One piece has to hold both a touch screen and a small start-button box on an upright mast. Take the screen's centre as datum, seen from the front.

The screen is 320 x 225 mm, weighs 2.1 kg and has M4 threads on a 100 x 100 square. The button box is 68 wide and 80 high, centred 112 to the right and 172 below. It has two M4 threads, 48 apart on a level line. The mast is a 40 mm square steel tube with its centre line 12 to the left. It runs behind everything, from far below up to 75 above the datum.

Users press the button with up to 50 N, and it should not feel loose. Nothing may show beyond the outlines of screen and box except at the mast and between mast and box. The work area has coolant mist. 150 per year.

Everything mounts in one plane, so a flat plate will do: 3 mm S235, laser cut and welded to the front of the mast. There are no bends.

Behind the screen it is a 124 mm square, 12 mm beyond the M4 holes on each side. Those holes clear the mast, so a driver reaches the screws from behind. Below, the plate narrows to a 52 mm leg along the mast, then turns right in a tab 40 mm high behind the button box. Only the leg and the stretch of tab between it and the box can be seen.

The tab is the part that bends. A 50 N press acts 92 mm from the leg, and 50 x 92 / (40 x 3² / 6) = 77 N/mm². The box then gives by no more than about 1 mm, which still feels firm.

All six holes are 4.5 mm. Outer corners have a 6 mm radius, so no points stick out. The laser still leaves sharp edges along both faces, where coating runs thin and hands can be cut: break them all round by about 0.5 mm before coating.

The part in CadQuery (millimetres):

```python
"""Screen plate."""

import cadquery as cq

MAST = 40
SCREEN_SHIFT = 12
VESA = 100
SCREEN_PLATE_T = 3
BUTTON_BOX_AT = (112, -172)
BUTTON_BOX_HOLES = 48
CLEAR = {2: 2.4, 3: 3.4, 4: 4.5, 5: 5.5, 6: 6.6, 8: 9, 10: 11}

SCREEN_SCREWS = [(i * VESA / 2, k * VESA / 2) for i in (-1, 1) for k in (-1, 1)]
BUTTON_BOX_SCREWS = [(BUTTON_BOX_AT[0] + side * BUTTON_BOX_HOLES / 2, BUTTON_BOX_AT[1]) for side in (-1, 1)]


def screen_plate(t):
    """Carries the screen, and on a leg the button box."""
    half, (x, y) = VESA / 2 + 12, BUTTON_BOX_AT
    neck = -half - 30  # the two corners at this height stay sharp
    return (
        cq.Workplane("XY")
        .polyline([(-half, half), (-half, -half), (-MAST / 2 - SCREEN_SHIFT, neck), (-MAST / 2 - SCREEN_SHIFT, y - 20), (x + 32, y - 20), (x + 32, y + 20),
                   (MAST / 2, y + 20), (MAST / 2, neck), (half, -half), (half, half)])
        .close()
        .extrude(t)
        .edges("|Z")
        .filter(lambda e: abs(e.Center().y - neck) > 1)
        .fillet(6)
        .faces(">Z")
        .workplane(origin=(0, 0, 0))
        .pushPoints(SCREEN_SCREWS + BUTTON_BOX_SCREWS)
        .hole(CLEAR[4])
    )


result = screen_plate(SCREEN_PLATE_T)
```
